- Joins a vacuum gripper to a robot wrist. It is bolted to the wrist first; the gripper is then pushed up onto it.
- Datum: wrist face z = 0, z up into the wrist.
- Wrist, ISO 9409-1-50-4-M6: 31.5 mm recess, four M6 threads on a 50 mm circle at 45°, 6 mm dowel on the same circle at 270°.
- Gripper: a ring of 36 mm bore and 60 mm outside, its top face at z = -5. The bore is free down to z = -17. Pockets in the ring clear M6 cap heads.
- Three M4 screws with 90° cone points come in through the ring at z = -9, at -20°, 90° and 200°, tightened to 0.6 N·m. They must leave no play.
- Worst pull along the axis: 290 N.
- Dry packing hall; 1,500 a year.

The main locating faces are round and share one axis, so I turn the plate from 6061-T6 bar and drill it afterwards. The faces are a 31.45 mm pilot, 5 mm high, for the wrist, a 60 mm flange 5 mm thick, and a 35.95 mm hub 10 mm long for the gripper's ring.

The hub carries three 90° dimples, 5 mm across, at z = -8.7. The screws sit 0.3 mm lower, so each cone bears on the dimple's lower flank and draws the ring up against the flange. A screw at 0.6 N·m pushes with about 0.6/(0.2 × 0.004) = 750 N. After friction I expect some 1.5 kN of clamping from the three, five times the 290 N pull. The dimples also set the angle.

The four screw holes are 6.6 mm, and the dowel hole is reamed 0.02 mm under size to grip its pin. A 22 mm bore takes out about 20 g and still leaves 4 mm of wall behind the dimples.

The part in CadQuery (millimetres):

```python
"""Adapter plate."""

import math
import cadquery as cq

TOP_Z = 128
EDGE = 0.5  # lead-in chamfers
PLAY = 0.05  # on the diameter of pilots and sliding fits
DOWEL_PRESS = 0.02  # dowel holes are reamed so much under size
SET_SCREW_Z = 119
SET_SCREW_ANGLES = (-20, 90, 200)
ISO_PCD, ISO_PILOT, ISO_PILOT_H, ISO_DOWEL = 50, 31.5, 5, 6
ISO_DOWEL_AT = (0, -ISO_PCD / 2)
RING_D, HUB_D, FLANGE_T, HUB_H, ADAPTER_BORE = 60, 36, 5, 10, 22
DIMPLE_D, DIMPLE_DRAW = 5, 0.3  # the hub's dimples lie so much above the set screws, whose cones draw the neck ring up to the flange and clock it
DIMPLE_DRILL = 1.5


def fit(bore):
    return (bore - PLAY) / 2


def land(r, z0, z1, c0=0.0, c1=0.0):
    """One diameter from z0 to z1, with a chamfer at either end; in a bore the chamfers are negative."""
    return [*([(r - c0, z0)] if c0 else []), (r, z0 + abs(c0)), (r, z1 - abs(c1)), *([(r - c1, z1)] if c1 else [])]


def point_of(d, angle=118):
    return d / 2 / math.tan(math.radians(angle / 2))


ADAPTER_OUT = land(fit(HUB_D), -FLANGE_T - HUB_H, -FLANGE_T, 1) + land(RING_D / 2, -FLANGE_T, 0, EDGE, EDGE) + land(fit(ISO_PILOT), 0, ISO_PILOT_H, 0, EDGE)
ADAPTER_IN = land(ADAPTER_BORE / 2, -FLANGE_T - HUB_H, ISO_PILOT_H)

plate = cq.Workplane("XZ").polyline(ADAPTER_OUT + ADAPTER_IN[::-1]).close().revolve(360, (0, 0), (0, 1))

# flange screws
plate = plate.copyWorkplane(cq.Workplane("XY")).polarArray(ISO_PCD / 2, 45, 360, 4).hole(6.6)

# dowel
plate = plate.copyWorkplane(cq.Workplane("XY")).pushPoints([ISO_DOWEL_AT]).cskHole(ISO_DOWEL - DOWEL_PRESS, ISO_DOWEL + 0.6, 90)

# dimples: a 90 degree cone with a small drilled hole at its bottom, run out 0.3 beyond the hub
dimple = (
    cq.Workplane("XY", origin=(fit(HUB_D), 0, SET_SCREW_Z + DIMPLE_DRAW - TOP_Z))
    .polyline([
        (0.3, 0),
        (0.3, DIMPLE_D / 2 + 0.3),
        ((DIMPLE_DRILL - DIMPLE_D) / 2, DIMPLE_DRILL / 2),
        (-DIMPLE_D / 2, DIMPLE_DRILL / 2),
        (-DIMPLE_D / 2 - point_of(DIMPLE_DRILL), 0),
    ])
    .close()
    .revolve(360, (0, 0), (1, 0))
)
for angle in SET_SCREW_ANGLES:
    plate = plate.cut(dimple.rotate((0, 0, 0), (0, 0, 1), angle))

result = plate
```
